A robot's forearm turns about its own length, and this case holds the gears that do it. It also joins the front forearm to the two side cheeks from the elbow. Expect 6 N·m of bending and 6 N·m of peak drive torque.

Zero is the front joint face, on the roll axis; depths run to the rear.
- Bearing housing on that face: 38 mm pilot, 1.5 mm long; four M3 threads at 24.5 mm radius, 40° above and below the horizontal; one 3 mm dowel at the same radius, 22.5° above the horizontal on the inner cheek's side. The dowel lines up the housing's bush for the end of the pinion's shaft.
- Gear, 29.6 mm across: 2.5 to 10.5 mm deep. Its 25 mm locknut reaches 15.5 mm.
- Pinion, 16.8 mm across, 21.6 mm below the axis; its hub reaches 15.4 mm.
- Gearmotor behind the pinion: face at 20 mm, 11 mm pilot, three M2 threads on a 17 mm circle.
- Cheeks: 5 mm thick, inner faces 53.2 mm apart, three M4 x 12 countersunk screws each: two at 13 mm depth, 7.5 mm above and below the axis, and one at 5.5 mm depth, level with it.
- Encoder screws with 4.5 mm heads lie 25.5 mm above the axis, and a lead comes through the bearing housing at 26 mm.
- Three 2 mm cables run along the axis.

The shell leaves a 68 mm round.

Gear mesh depends on the distance between the bearing housing's pilot and the motor's seat. So both are cut in one set-up, in a block milled from 6061-T6 plate.

The outside is a 67 mm round with flats 53.2 mm apart for the cheeks. A third flat, 23 mm above the axis, lets the encoder's lead and screws pass over the top.

From the front, a 38 mm pocket takes gear and pilot, and a rounded bay below it takes the pinion. The bay's corners are rounded to 6.5 mm, which leaves at least 1.7 mm of wall inside the round. A 4 mm floor carries the motor and stays 0.5 mm behind the locknut. Its screw heads are sunk, and a 12 mm hole passes the cables.

The side walls are at least 7.6 mm thick beside the pocket, so the cheeks' M4 screws get 7 mm of thread and stay clear of the gear. Four M3 screws run through from behind.

The part in CadQuery (millimetres):

```python
"""Roll gear case.

z runs forward along the roll axis from the elbow: the front joint face is at z = 110, the motor's face at z = 90.
x points to the inner cheek, y up.
"""

import math
import cadquery as cq

PITCH_M4_DRILL = 4
CLEAR = {2: 2.4, 3: 3.4}
SINK = {2: 4.5}  # ISO 10642 heads
POINT = 0.3  # a drill's point, in diameters
PRESS = 0.02


def polar(r, angle):
    return r * math.cos(math.radians(angle)), r * math.sin(math.radians(angle))


CHEEK_Y = 26.6
CASE_X, CASE_WALL, CASE_END, CASE_R, CASE_TOP, CASE_POCKET = 90, 4, 110, 33.5, 23, 19
SPUR_MODULE = 0.8
GEAR_TEETH = 35
PINION_TEETH = 19
PINION_DROP = SPUR_MODULE * (GEAR_TEETH + PINION_TEETH) / 2
ROLL_MOTOR_CIRCLE = 8.5
PINION_ROOM = (22, 19.6, 6.5)
CASE_SCREWS = [(97, 7.5), (97, -7.5), (104.5, 0)]
CASE_BOLTS, CASE_DOWEL = [polar(24.5, angle) for angle in (40, 140, 220, 320)], (*polar(24.5, 22.5), CASE_END)

floor = CASE_X + CASE_WALL
length = CASE_END - CASE_X

# outside: a disc with flat cheeks and a flat top
case = (
    cq.Workplane("XY", origin=(0, 0, CASE_X))
    .circle(CASE_R)
    .extrude(length)
    .intersect(
        cq.Workplane("XY", origin=(0, CASE_TOP - 70, CASE_X))
        .box(2 * CHEEK_Y, 70, length, centered=(True, False, False))
    )
)

# room for the gear and its pinion
width, height, corner = PINION_ROOM
pinion_room = (
    cq.Workplane("XY", origin=(0, -PINION_DROP, floor))
    .box(width, height, length, centered=(True, True, False))
    .edges("|Z")
    .fillet(corner)
)
gear_room = cq.Workplane("XY", origin=(0, 0, floor)).circle(CASE_POCKET).extrude(length)
case = case.cut(gear_room.union(pinion_room))

# motor screws and boss, gear shaft
case = (
    case.copyWorkplane(cq.Workplane("XY", origin=(0, -PINION_DROP, floor)))
    .polarArray(ROLL_MOTOR_CIRCLE, 90, 360, 3)
    .cskHole(CLEAR[2], SINK[2], 90)
    .pushPoints([(0, 0)])
    .hole(11)
    .pushPoints([(0, PINION_DROP)])
    .hole(12)
)

# housing screws
case = (
    case.copyWorkplane(cq.Workplane("XY", origin=(0, 0, CASE_END)))
    .pushPoints(CASE_BOLTS)
    .hole(CLEAR[3])
)

# blind dowel hole, reamed 4 deep
r = (3 - PRESS) / 2
core = r - 0.05
dowel = (
    cq.Workplane("XZ")
    .polyline([(0, 0), (r, 0), (r, -4), (core, -4), (core, -5), (0, -5 - 2 * core * POINT)])
    .close()
    .revolve(360, (0, 0), (0, 1))
    .translate(CASE_DOWEL)
)
case = case.cut(dowel)

# tapped holes in both cheeks
screws = (
    cq.Workplane("YZ", origin=(CHEEK_Y, 0, 0))
    .pushPoints([(z, x) for x, z in CASE_SCREWS])
    .circle(PITCH_M4_DRILL / 2)
    .extrude(-11)
)
case = case.cut(screws).cut(screws.mirror("YZ"))

result = case
```
